Each dirty-water tank of a floor scrubber has three ports, for inlet, air and drain, and each needs a hose connection.
- Tank: polyethylene (HDPE), 7 mm wall, with a 38 mm hole. Datum: the wall's outer face.
- Outside: a hose of 38 mm bore, wire-reinforced at the inlet and the air port and corrugated at the drain, held by a 12 mm wide clip that starts 20 mm from the wall.
- Inside, at two of the ports: a fitting with a slit 38 mm socket slips on by hand. Its 12 mm clip lies between 14 and 26 mm behind the outer face.
- The next port is 110 mm away, centre to centre.
- Clear bore at least 28 mm, for wet air with grit and lint.
- It must stay tight at 13 kPa of vacuum and when the hose is tugged.
- 1,500 a year.

A joint on a polyethylene tank is best made of the same plastic, since it can then be welded without a seal. I turn the spigot from thick HDPE tube and spin-weld it. The round shape allows that, and 1,500 a year don't call for a mould.

A flange 53 mm across and 4 mm thick lies on the wall and gives a weld ring 7.5 mm wide round the 38 mm hole. The inner end is 37.6 mm in diameter and 30 mm long. It centres the part in the hole and reaches past the inner clip. At 38 mm it would have no play in the hole: spun there, it would bind, or melt at the hole's edge before the flange meets the wall. The inner clip closes the slit socket by the 0.4 mm. The outer tail ends 42 mm from the wall, which gives the clip 10 mm to spare. At 38.6 mm it stretches the hose slightly.

The bore is 31 mm throughout, without a step to catch lint. That leaves walls of 3.8 mm under the outer clip and 3.3 mm under the inner one. Chamfers at both ends lead hose and socket on.

The part in FreeCAD (millimetres):

```python
"""Tank spigot."""

import FreeCAD as App
import Part
from FreeCAD import Vector


def chamfered(profile):
    """The points of a turned section whose corners are (radius, z) or (radius, z, chamfer)."""
    points, out = [Vector(c[0], 0, c[1]) for c in profile], []
    for k, corner in enumerate(profile):
        near = (points[k - 1], points[(k + 1) % len(points)])
        out += [points[k] + (p - points[k]).normalize() * corner[2] for p in near] if any(corner[2:]) else [points[k]]
    return out


def half_section(profile):
    points = chamfered(profile)
    return Part.Face(Part.makePolygon(points + points[:1]))


# The inner end has 0.4 of play in the tank's 38 mm hole, to spin there for the weld
TANK_SPIGOT = [(15.5, -30, 0.5), (18.8, -30, 1), (18.8, 0), (26.5, 0), (26.5, 4, 0.5), (19.3, 4), (19.3, 42, 1.5), (15.5, 42, 0.5)]
profile = TANK_SPIGOT

piece = half_section(profile).revolve(Vector(0, 0, 0), Vector(0, 0, 1), 360)

result = piece
Part.show(result)
```
